A mower's flat fuel tank hangs on the front of its control box, beside the engine. Two of these brackets, welded to its underside, carry it from below, and each also holds the foot of a heat shield.

Datum: the box's front face, measured forward, and the tank's underside for height. The tank lies from 8 to 58 mm forward. In the box face are two M6 nuts, 26 mm apart, 39 mm below the tank's underside. The shield's rear face is 66.5 mm forward, and its M4 screw comes in 18 mm above the tank's underside, on the bracket's centre line. To one side, a cable gland begins 33 mm from that line.

The full tank weighs 10 kg. Allow 5 g, shared by the two brackets. Heat, vibration and spilt petrol. 600 a year.

The three faces to be met are the box, the tank's underside and the shield, and a Z-shaped strip touches all of them. I cut it by laser from 4 mm S235, 50 mm wide, and fold it twice. That width keeps 8 mm from the gland.

The lower leg lies on the box with two 6.6 mm holes. The middle carries the tank. The front leg rises in front of it with a 4.5 mm gap and is tapped M4; 4 mm of steel gives over five turns of thread, so no loose nut is needed behind it.

Each bracket takes 10 × 9.81 × 5 / 2 = 245 N. The tank's middle is 31 mm ahead of the lower leg's middle, so the leg bends by 7.6 N m. Between the bolt holes 36.8 mm of width is left, which gives 77 MPa.

The part in CadQuery (millimetres):

```python
"""Tank cradle, where it stands in the mower: x runs to the rear and z up. The box's front face is at x = 328, the tank's underside at z = 484, and the bracket's centre line at y = 0."""

import cadquery as cq

LIGHT = 1.5
MID = 4
CLEAR = {3: 3.4, 4: 4.5, 5: 5.5, 6: 6.6, 8: 9, 10: 11, 12: 13.5, 16: 16.5}  # clearance holes
BOX_FRONT = 328
TANK_LOW = 484
CRADLE_W = 50
CRADLE_BOLTS = 26
CRADLE_BOLT_Z = 445
CRADLE_SCREW_Z = 502
SHIELD_FRONT = 260


def make_tank_cradle():
    front, under = SHIELD_FRONT + LIGHT, TANK_LOW - MID
    top, bottom = CRADLE_SCREW_Z + 10, CRADLE_BOLT_Z - 14
    near = cq.selectors.NearestToPointSelector

    cradle = (
        cq.Workplane("XZ")
        .polyline([
            (front, top),
            (front, under),
            (BOX_FRONT - MID, under),
            (BOX_FRONT - MID, bottom),
            (BOX_FRONT, bottom),
            (BOX_FRONT, TANK_LOW),
            (front + MID, TANK_LOW),
            (front + MID, top),
        ])
        .close()
        .extrude(CRADLE_W / 2, both=True)
        # inside of the bends
        .edges(near((front + MID, 0, TANK_LOW)) + near((BOX_FRONT - MID, 0, under)))
        .fillet(MID)
        # outside of the bends
        .edges(near((front, 0, under)) + near((BOX_FRONT, 0, TANK_LOW)))
        .fillet(2 * MID)
    )

    bolts = (
        cq.Workplane("YZ", origin=(BOX_FRONT, 0, 0))
        .pushPoints([(-CRADLE_BOLTS / 2, CRADLE_BOLT_Z), (CRADLE_BOLTS / 2, CRADLE_BOLT_Z)])
        .circle(CLEAR[6] / 2)
        .extrude(-MID)
    )
    screw = (
        cq.Workplane("YZ", origin=(front, 0, 0))
        .center(0, CRADLE_SCREW_Z)
        .circle(4 / 2)  # M4 for the shield
        .extrude(MID)
    )
    return cradle.cut(bolts).cut(screw)


result = make_tank_cradle()
```
